- Carries a motor's torque into three planet gears. Distances run rearward from the joint's mounting face.
- Planets: 42 teeth, module 0.5, 20°, shift −0.3, centres at 13.5 mm radius, teeth from 7.05 to 17.05 mm.
- Front support: a ball bearing, 5 mm bore, from 0.5 mm in front of the face to 4.5 mm behind it. It must not locate the shaft lengthwise.
- Rotor hub: surrounds the shaft from 17.5 to 28.2 mm. Its front part is only 10 mm across, with a circlip groove to 9.6 mm.
- Encoder pinion: a 2.96 mm stem, 4.5 mm long, enters the rear end on the axis.
- Peak torque 3.11 N m, 1,944 rpm, in grease.
- 1,500 a year.

The centre distance leaves 12 teeth for the sun. So few would be undercut, so they get a shift of +0.3, which matches the planets' −0.3.

I run the same teeth over the whole 23.4 mm behind the nose. The front part drives the planets and the rear part is a spline in the hub. One hobbing pass makes both, and the 7.3 mm tips still leave the hub over 1.1 mm of wall at its circlip groove.

At peak each mesh carries 3.11 / (3 × 0.003) = 346 N, so the steel is 16MnCr5 with a 0.1 mm case where the planets run. The 4.99 mm nose is ground to slide in its bearing, and its shoulder stops 0.3 mm short of the ring. A 3 mm hole, 5 mm deep, takes the pinion's stem and leaves 1 mm to the tooth roots.

The model, in CadQuery:

```python
"""Sun shaft. z = 0 is the joint's mounting face, and the rear lies toward -z."""

from math import acos, cos, hypot, pi, radians, sin, tan
import cadquery as cq

LEAD_IN = 0.3
PUSH = 0.01  # play of the nose in its bearing, on the diameter
NOSE_BORE, NOSE_WIDTH, NOSE_FRONT = 5, 5, 0.5  # 625-ZZ
NOSE_BACK = NOSE_FRONT - NOSE_WIDTH
PRESSURE_ANGLE = 20
SUN = (0.5, 12, 0.3, 0.012)  # module, teeth, shift, backlash
SUN_SHOULDER = NOSE_BACK - 0.3
HUB_BACK = -28.2
STEM_D = 3
STEM_L = 4.5
DRILL_POINT, MOUTH = 140, 0.2


def tip_d(gear):
    module, teeth, shift, _ = gear
    return module * (teeth + 2 + 2 * shift)


def polar(r, angle):
    return r * cos(radians(angle)), r * sin(radians(angle))


SUN_OUTSIDE = [(NOSE_BORE - PUSH, NOSE_FRONT, LEAD_IN), (NOSE_BORE - PUSH, SUN_SHOULDER), (tip_d(SUN), SUN_SHOULDER, 0.4), (tip_d(SUN), HUB_BACK, LEAD_IN)]
SUN_CENTRE_D = 2
STEM_HOLE = (STEM_D, STEM_L + 0.5, 2.8, STEM_L + 1.1)  # d, depth, drill, drilled


def chamfered(outline):
    """The corners (diameter, z) of a closed turned outline, with its chamfers worked in."""
    corners = []
    for k, (d, z, *chamfer_) in enumerate(outline):
        if not chamfer_:
            corners.append((d, z))
            continue
        for d2, z2, *_ in (outline[k - 1], outline[(k + 1) % len(outline)]):
            share = chamfer_[0] / hypot((d2 - d) / 2, z2 - z)
            corners.append((d + (d2 - d) * share, z + (z2 - z) * share))
    return corners


def turned(outline):
    """The solid turned about z from an outline of (diameter, z)."""
    points = [(d / 2, z) for d, z in chamfered(outline)]
    return cq.Workplane("XZ").polyline(points).close().revolve(360, (0, 0), (0, 1))


def flanks(gear, addendum=1.0, dedendum=1.25):
    """For each tooth, the first on +x: its rising and its falling flank, as points.

    Each flank is an involute down to the base circle, then a radial line to the root.
    """
    m, n, shift, backlash = gear
    alpha = radians(PRESSURE_ANGLE)
    pitch = m * n / 2
    base, tip, root = pitch * cos(alpha), pitch + m * (shift + addendum), pitch + m * (shift - dedendum)
    thick = m * (pi / 2 + 2 * shift * tan(alpha)) - backlash
    last = tan(acos(base / tip))
    radii = [root] + [base * hypot(1, last * k / 4) for k in range(5)]

    def half(r):
        at = acos(min(base / r, 1))
        return (thick / (2 * pitch) + tan(alpha) - alpha - tan(at) + at) * 180 / pi

    return [([polar(r, k * 360 / n - half(r)) for r in radii], [polar(r, k * 360 / n + half(r)) for r in radii[::-1]]) for k in range(n)]


def arc_middle(a, b):
    """The point midway from a to b on their circle about the origin."""
    x, y = a[0] + b[0], a[1] + b[1]
    scale = hypot(*a) / hypot(x, y)
    return x * scale, y * scale


def toothed(teeth, z):
    """The closed outline through a row of flanks, at height z."""
    outline = cq.Workplane("XY", origin=(0, 0, z)).moveTo(*teeth[0][0][0])
    for (up, down), (following, _) in zip(teeth, teeth[1:] + teeth[:1]):
        outline = (
            outline.lineTo(*up[1])
            .spline(up[2:], includeCurrent=True)
            .threePointArc(arc_middle(up[-1], down[0]), down[0])
            .spline(down[1:-1], includeCurrent=True)
            .lineTo(*down[-1])
            .threePointArc(arc_middle(down[-1], following[0]), following[0])
        )
    return outline.close()


def blind(hole):
    """A tapped or reamed blind hole down from z = 0, with its mouth and the drill's point."""
    d, depth, drill, drilled = hole
    point = drill / 2 / tan(radians(DRILL_POINT / 2))
    return turned([(0, 0), (d + 2 * MOUTH, 0), (d, -MOUTH), (d, -depth), (drill, -depth),
                   (drill, -drilled), (0, -drilled - point)])


centre = [(0, NOSE_FRONT - SUN_CENTRE_D / 2 / tan(radians(30))), (SUN_CENTRE_D, NOSE_FRONT)]
sun = turned([*centre, *SUN_OUTSIDE, (0, HUB_BACK)])

# the nose is slimmer than the root circle, so the teeth can run the whole length
teeth = toothed(flanks(SUN, 1.1), HUB_BACK).extrude(NOSE_FRONT - HUB_BACK)
sun = sun.intersect(teeth)

stem_hole = blind(STEM_HOLE).rotate((0, 0, 0), (1, 0, 0), 180).translate((0, 0, HUB_BACK))
result = sun.cut(stem_hole)
```
